Before a shot, two sprung balls keep the launcher's carriage from creeping forward; together they hold 85 N. Each is a bought ball plunger, M12 × 1.75 and 22 mm long, and needs a holder on the side of the air barrel.

Take the underside of the carriage's slide as height zero and the barrel's flat side as the other datum. The plunger stands upright, 9 mm out from the barrel. When set, its body ends 0.6 below the slide, and the ball presses up into a seat there. The slide must pass freely over everything else. The barrel offers two M5 threads, 8.5 deep, in its side. They lie 8.5 below the slide, 14 mm before and behind the plunger.

The plunger's height is set once with a screwdriver from below, then locked. Each launcher takes a left and a right holder, 80 a year.

Each ball holds about 43 N, so strength hardly matters; position and a good thread do. I saw the holder from 18 by 20 mm aluminium flat bar, 44 mm long, and only drill and tap it. The bar's 18 mm puts the plunger, in the middle, exactly 9 mm from the barrel.

The M12 thread goes right through the 20 mm height. The plunger is 22 long, so it has thread along the whole block and its slot can be reached from below. The block's top lies 2 mm under the slide, and only the plunger's end and the ball stand higher.

Two 5.5 mm cross holes match the barrel's threads, 28 mm apart. They lie 3.5 mm above the block's middle, close under the ball, so its pull hardly tips the block. Between each hole and the M12 thread, 5 mm of metal remain. The block is the same from either end, so one part serves left and right.

The part in CadQuery (millimetres):

```python
"""Hold-back block. On the barrel's side; it holds a ball plunger under the cocked slide.
Origin in the block's middle, 12 below the slide's underside and 9 out from the barrel; y runs along the barrel, z is up."""

import cadquery as cq

CLEAR = {3: 3.4, 4: 4.5, 5: 5.5, 6: 6.6, 8: 8.5, 10: 10.5}  # holes that screws pass
CELL = 25
RAIL_TOP = -124
BARREL_Z = RAIL_TOP - 2 * CELL
CAP_SCREW = 19.5
CRADLE_Z = -121
BALL_PLUNGER_D = 12  # thread, M
SLIDE = (16, 240, 25)
HOLD_Y, HOLD_BLOCK, HOLD_SCREW_PITCH = -233, (18, 44, 20), 28  # on each side of the barrel, with a ball plunger that holds the cocked carriage back


def about(middle, size):
    return middle - size / 2, middle + size / 2


HOLD_SCREWS = [(y, BARREL_Z + CAP_SCREW) for y in about(HOLD_Y, HOLD_SCREW_PITCH)]
SLIDE_FOOT = CRADLE_Z - SLIDE[2]
HOLD_BLOCK_Z = SLIDE_FOOT - 2 - HOLD_BLOCK[2] / 2

wide, _, high = HOLD_BLOCK
screws = (
    cq.Workplane("YZ")
    .pushPoints([(y - HOLD_Y, z - HOLD_BLOCK_Z) for y, z in HOLD_SCREWS])
    .circle(CLEAR[5] / 2)
    .extrude(wide, both=True)
)
block = (
    cq.Workplane("XY")
    .box(*HOLD_BLOCK)
    .faces(">Z")
    .workplane()
    .hole(BALL_PLUNGER_D)
    .cut(screws)
)

result = block
```
